This plate is the floor of a quadcopter's body. Four arms lie on it, and it carries the rear electronics.

Datum: plate centre, nose toward −Y, millimetres.
- Arm bolts, M3: (±28, ±22) and (±28, ±36.5).
- Centre key, M3: (±5, 0) and (0, ±5).
- End standoffs, 5 mm across, M3: (±16, ±109).
- Video transmitter, M2: (±10, 59.5 ± 10).
- Hex-key access to screws above: (±15.25, ±15.25) and (±16, ±36.5).
- Spare module patterns centred on y = 71: a 30.5 mm square for M3 and a 20 mm square for M2.
- The upper face stays flat for the arms.
- Each arm brings 40 N of lift from a motor 168 mm beyond its outer bolt, a moment of 6.7 N m.
- Outdoor use with landings on gravel; low mass matters.
- 400 a year.

The arm roots load the middle, while the ends only carry modules and standoffs. I rout the plate from 3 mm 7075-T6 sheet, which needs no tooling and gives the holes, outline and pockets on one machine.

The hub is 64 mm wide, leaving 2.4 mm of metal outside each 3.2 mm arm-bolt hole. Beyond the hub the plate narrows to 41 mm and runs 227 mm overall. Its end corners have a 4.5 mm radius centred on the standoff screws, so the edge distance stays even round each one.

Four pockets, 1.8 mm deep, lighten the underside between the screw rows. They leave a 1.2 mm floor and keep the upper face flat. Two diamond windows remove more metal toward the nose. The pockets stop short of the hub, so the full 3 mm remains where the arms bend it.

The part in FreeCAD (millimetres):

```python
"""Bottom plate."""

import math
import FreeCAD as App
import Part
from FreeCAD import Vector

BOTTOM_T = 3
BODY_W, BODY_L, BODY_R = 41, 227, 4.5
POST_X, POST_MID_Y, POST_END_Y = 16, 36.5, 109
M2_HOLE = 2.2
M3_HOLE = 3.2
BOLT_X, BOLT_Y = 28, (22, 36.5)
HUB_X, HUB_Y, HUB_R = 32, 40.5, 3.5  # the wide middle, where the arms are bolted
WAIST_Y = 12.5
WAIST_SLOPE = 8
BOTTOM_WAIST_X, SHOULDER_Y, SHOULDER_R = 30, 45, 6
DIAMOND_L, DIAMOND_W, DIAMOND_Y = 15, 10, (-65, -45)
WINDOW_R = 1.1
STACK_PITCH, SMALL_PITCH, SPARE_Y = 30.5, 20, 71  # the two usual board patterns
POCKET_R, BOTTOM_POCKET_DEEP = 2.5, 1.8  # pockets in the underside lighten the plate by 11 g
BOTTOM_POCKETS = [(-12.5, -76, 10, 56), (12.5, -76, 10, 56), (0, -89.5, 11, 29), (0, 75, 14, 58)]  # x, y, width, length
KEY_SCREW_R = 5
VTX_Y = 59.5
CORNERS = [(-1, -1), (-1, 1), (1, 1), (1, -1)]  # front right, rear right, rear left, front left


def four(x, y, about_y=0):
    return [(sx * x, about_y + sy * y) for sx, sy in CORNERS]


def polar(r, angle):
    return r * math.cos(math.radians(angle)), r * math.sin(math.radians(angle))


BOLTS = [p for y in BOLT_Y for p in four(BOLT_X, y)]
MID_POSTS, END_POSTS = four(POST_X, POST_MID_Y), four(POST_X, POST_END_Y)
STACK = four(STACK_PITCH / 2, STACK_PITCH / 2)
VTX_SCREWS = four(SMALL_PITCH / 2, SMALL_PITCH / 2, VTX_Y)
KEY_SCREWS = [polar(KEY_SCREW_R, angle) for angle in (0, 180, 90, 270)]  # two from below, two from above


def outline(corners):
    """A face through corners (x, y, radius)."""
    points = [Vector(x, y, 0) for x, y, r in corners]
    arcs = []
    for i, (x, y, r) in enumerate(corners):
        p = points[i]
        back = (points[i - 1] - p).normalize()
        ahead = (points[(i + 1) % len(points)] - p).normalize()
        half_angle = back.getAngle(ahead) / 2
        reach = r / math.tan(half_angle)
        middle = p + (back + ahead).normalize() * (r / math.sin(half_angle) - r)
        arcs.append((p + back * reach, middle, p + ahead * reach))
    edges = []
    for i, (start, middle, end) in enumerate(arcs):
        edges.append(Part.Arc(start, middle, end).toShape())
        edges.append(Part.LineSegment(end, arcs[(i + 1) % len(arcs)][0]).toShape())
    return Part.Face(Part.Wire(edges))


def all_round(quarter):
    """The corners of one quarter, from the X axis to the Y axis, mirrored into the other three."""
    half = quarter + [(-x, y, r) for x, y, r in reversed(quarter)]
    return half + [(x, -y, r) for x, y, r in reversed(half)]


def diamond(length, width, y=0):
    return outline([(width / 2, y, WINDOW_R), (0, y + length / 2, WINDOW_R), (-width / 2, y, WINDOW_R), (0, y - length / 2, WINDOW_R)])


BOTTOM_HOLES = {M3_HOLE: BOLTS + KEY_SCREWS + END_POSTS + four(STACK_PITCH / 2, STACK_PITCH / 2, SPARE_Y) + STACK + MID_POSTS,  # the last eight let a hex key in to the screws above
                M2_HOLE: VTX_SCREWS + four(SMALL_PITCH / 2, SMALL_PITCH / 2, SPARE_Y)}

plate = outline(all_round([(BOTTOM_WAIST_X, WAIST_Y, 10), (HUB_X, WAIST_Y + WAIST_SLOPE, 10), (HUB_X, HUB_Y, HUB_R),
                           (BODY_W / 2, SHOULDER_Y, SHOULDER_R), (BODY_W / 2, BODY_L / 2, BODY_R)])).extrude(Vector(0, 0, BOTTOM_T))

cuts = [diamond(DIAMOND_L, DIAMOND_W, y).extrude(Vector(0, 0, BOTTOM_T)) for y in DIAMOND_Y]
for d, places in BOTTOM_HOLES.items():
    for x, y in places:
        cuts.append(Part.makeCylinder(d / 2, BOTTOM_T, Vector(x, y, 0)))
for x, y, width, length in BOTTOM_POCKETS:
    pocket = outline([(x + dx, y + dy, POCKET_R) for dx, dy in four(width / 2, length / 2)])
    cuts.append(pocket.extrude(Vector(0, 0, BOTTOM_POCKET_DEEP)))

result = plate.cut(cuts)
Part.show(result)
```
